A drone's two landing legs want to spread when it lands hard. A tie between their front shanks has to stop them.
- Datum: the tie's middle, on the aircraft's centre plane.
- The legs are 28 mm tubes. Their axes cross the tie's axis at ±197 mm and lean 8 degrees from square to it.
- At each end a two-part clamp grips a round of 22 mm diameter, from the leg inward to 54 mm from its axis.
- One M4 screw passes through clamp and tie, square to both, at ±157 mm.
- Load: 250 N along the tie, either way, and knocks from stubble.
- Wet ground and spray chemicals.
- 2,000 are needed a year.

Nothing here asks for more than a straight tube. I saw it from 22 x 1.5 mm 6061-T6 and drill one 4.5 mm hole through each end. Then it is painted, since wet ground and spray chemicals pit bare aluminium.

It is 362 mm long, so its ends stop 16 mm short of the legs' axes. The leaning leg takes up to 15.7 mm of that at the tube's upper or lower edge, so they just clear each other.

The tie force is small. With the holes out, 83 mm2 remains, and 250 N gives 3 MPa. An M4 screw presses on the two walls with 250 / (2 x 1.5 x 4) = 21 MPa. The wall therefore serves the clamp's grip and the knocks more than the tie force, and 1.5 mm is ample for both.

The model, in FreeCAD:

```python
"""Front crossbar."""

import FreeCAD as App
import Part
from FreeCAD import Vector
from math import radians, sin

CLEAR = {3: 3.4, 4: 4.5, 5: 5.5, 6: 6.6, 8: 8.4}
LEG_SPLAY = 8
LEG_TOP_X = 157  # under the side beam, in the frame
BAR_D, BAR_WALL, BAR_END, BAR_DOWN = 22, 1.5, 16, (287, 303)  # crossbars: how far down each shank
TEE_BOLTS = [(0, 0, 18.5), (40, 0, 16)]  # through the leg and the bar: place and height of the bosses


def bar_half(end):
    return LEG_TOP_X + BAR_DOWN[end] * sin(radians(LEG_SPLAY)) - BAR_END


def bar_holes(end):
    x = bar_half(end) + BAR_END - TEE_BOLTS[1][0]
    return [Part.makeCylinder(CLEAR[4] / 2, BAR_D + 2, Vector(side * x, 0, -BAR_D / 2 - 1)) for side in (1, -1)]


end = 0

start, length = Vector(-bar_half(end), 0, 0), 2 * bar_half(end)
bar = Part.makeCylinder(BAR_D / 2, length, start, Vector(1, 0, 0))
bar = bar.cut(Part.makeCylinder(BAR_D / 2 - BAR_WALL, length, start, Vector(1, 0, 0)))
bar.rotate(Vector(0, 0, 0), Vector(1, 0, 0), 90)  # turns the tube's seam away from the holes
bar = bar.cut(bar_holes(end))

result = bar
Part.show(result)
```
